A sitter leans on three of these cross-pieces, set one above another at 179 mm pitch between the back posts of a dining chair; the chair is also lifted by the top one. The posts are 40 mm round, with parallel axes 450 mm apart. On its inner side each has a flat 17.3 mm from its axis, 70.2 mm tall and 20 mm wide. In the flat is a round-ended slot 64.2 mm tall, 10.2 mm wide and 16 mm deep, centred 3 mm in front of the post's axis. The second post is pressed on sideways, along the line between the two. One piece must take 450 N rearward at its middle. Yearly need: 1,800, for indoor use, at low cost in wood.

The back wants a hollow to lean into, but the posts close in a straight line. So the slat is a beech board steam-bent to a 450 mm radius, 51 mm deep at the middle, with both tenons routed in line afterwards. Sawing the same curve would need 69 mm plank.

The tenons settle the thickness. Each is 10 × 64 mm and 15 mm long, set 2 mm behind the front face. At its tip the curved board's rear face lies 12.4 mm back, so 18 mm of board just holds a whole tenon. At the shoulder the board is 20.2 mm wide and covers the flat.

In the middle 450 × 0.415 / 4 = 47 Nm gives 10 MPa. At each tenon 225 N at the tip gives about 3 MPa. The slat's arch also puts the load 51 mm above the line of the tenons and twists each with 225 × 0.051 = 11.5 Nm: about 6 MPa in shear, roughly half of what beech bears along the grain.

Both long edges arch upward, the top one more, so the slat grows from 70 mm at the ends to 86 mm in the middle. The long edges are rounded to 3 mm for back and hand.

The part in FreeCAD (millimetres):

```python
"""Slat. Bowed toward +y; its face meets the shoulders on y = 0, and the tenons lie in line, so that the back closes along x."""

from math import atan, cos, sin, sqrt
import FreeCAD as App
import Part
from FreeCAD import Vector

WIDTH = 450
POST_D = 40
POST_R = POST_D / 2
TIP_CHAMFER = 1
SLAT_T, SLAT_END_H, SLAT_EDGE_R, SLAT_BOW_R = 18, 70, 3, 450
SLAT_TOP_RISE, SLAT_TOP_CROWN_R = 59, 205
SLAT_BOTTOM_RISE, SLAT_BOTTOM_CROWN_R = 43, 185
SLAT_FORWARD = 10  # the slat's face meets the post this far in front of its axis, at the edge of the flat that its shoulder seats on
SLAT_TENON_T, SLAT_TENON_H, SLAT_TENON_L, SLAT_FRONT_SHOULDER = 10, 64, 15, 2
SLAT_SEAT = sqrt(POST_R**2 - SLAT_FORWARD**2)
SLAT_SHOULDER = WIDTH / 2 - SLAT_SEAT
SLAT_TIP = SLAT_SHOULDER + SLAT_TENON_L
SLAT_CENTRE_Y = -sqrt(SLAT_BOW_R**2 - SLAT_SHOULDER**2)
SLAT_TENON_Y = SLAT_FRONT_SHOULDER + SLAT_TENON_T / 2


def slat_edge(height, rise, crown_r, way):
    """One long edge, seen from the front: level at the tenons, a hollow each side, a crown between."""
    angle = 2 * atan(rise / SLAT_SHOULDER)
    crown_x = crown_r * sin(angle)
    crown_z = height + rise - crown_r * (1 - cos(angle))
    hollow_r = SLAT_SHOULDER / sin(angle) - crown_r
    hollow_x = SLAT_SHOULDER - hollow_r * sin(angle / 2)
    hollow_z = height + hollow_r * (1 - cos(angle / 2))

    def point(x, z):
        return Vector(way * x, SLAT_TIP, z)

    return [
        Part.LineSegment(point(-SLAT_TIP, height), point(-SLAT_SHOULDER, height)).toShape(),
        Part.Arc(point(-SLAT_SHOULDER, height), point(-hollow_x, hollow_z), point(-crown_x, crown_z)).toShape(),
        Part.Arc(point(-crown_x, crown_z), point(0, height + rise), point(crown_x, crown_z)).toShape(),
        Part.Arc(point(crown_x, crown_z), point(hollow_x, hollow_z), point(SLAT_SHOULDER, height)).toShape(),
        Part.LineSegment(point(SLAT_SHOULDER, height), point(SLAT_TIP, height)).toShape(),
    ]


bow_base = Vector(0, SLAT_CENTRE_Y, -SLAT_TIP)
bow = Part.makeCylinder(SLAT_BOW_R + SLAT_T, 2 * SLAT_TIP, bow_base).cut(
    Part.makeCylinder(SLAT_BOW_R, 2 * SLAT_TIP, bow_base)
)

top_left = Vector(-SLAT_TIP, SLAT_TIP, SLAT_END_H / 2)
top_right = Vector(SLAT_TIP, SLAT_TIP, SLAT_END_H / 2)
bottom_left = Vector(-SLAT_TIP, SLAT_TIP, -SLAT_END_H / 2)
bottom_right = Vector(SLAT_TIP, SLAT_TIP, -SLAT_END_H / 2)

outline = slat_edge(SLAT_END_H / 2, SLAT_TOP_RISE, SLAT_TOP_CROWN_R, 1)
outline.append(Part.LineSegment(top_right, bottom_right).toShape())
outline += slat_edge(-SLAT_END_H / 2, SLAT_BOTTOM_RISE, SLAT_BOTTOM_CROWN_R, -1)
outline.append(Part.LineSegment(bottom_left, top_left).toShape())

slat = Part.Face(Part.Wire(outline)).extrude(Vector(0, -2 * SLAT_TIP, 0)).common(bow)
long_edges = [e for e in slat.Edges if e.BoundBox.XLength > 1]
slat = slat.makeFillet(SLAT_EDGE_R, long_edges)
slat = slat.common(
    Part.makeBox(2 * SLAT_SHOULDER, WIDTH, WIDTH, Vector(-SLAT_SHOULDER, -WIDTH / 2, -WIDTH / 2))
)

tenon_r = SLAT_TENON_T / 2
tenon_z = SLAT_TENON_H / 2 - tenon_r
front_bottom = Vector(SLAT_SHOULDER, SLAT_TENON_Y - tenon_r, -tenon_z)
front_top = Vector(SLAT_SHOULDER, SLAT_TENON_Y - tenon_r, tenon_z)
back_bottom = Vector(SLAT_SHOULDER, SLAT_TENON_Y + tenon_r, -tenon_z)
back_top = Vector(SLAT_SHOULDER, SLAT_TENON_Y + tenon_r, tenon_z)
slot = Part.Wire([
    Part.Arc(front_bottom, Vector(SLAT_SHOULDER, SLAT_TENON_Y, -SLAT_TENON_H / 2), back_bottom).toShape(),
    Part.LineSegment(back_bottom, back_top).toShape(),
    Part.Arc(back_top, Vector(SLAT_SHOULDER, SLAT_TENON_Y, SLAT_TENON_H / 2), front_top).toShape(),
    Part.LineSegment(front_top, front_bottom).toShape(),
])
tenon = Part.Face(slot).extrude(Vector(SLAT_TENON_L, 0, 0))
tip_edges = [e for e in tenon.Edges if e.BoundBox.XMin > SLAT_TIP - 0.1]
tenon = tenon.makeChamfer(TIP_CHAMFER, tip_edges)

result = slat.fuse([tenon, tenon.mirror(Vector(0, 0, 0), Vector(1, 0, 0))])
Part.show(result)
```
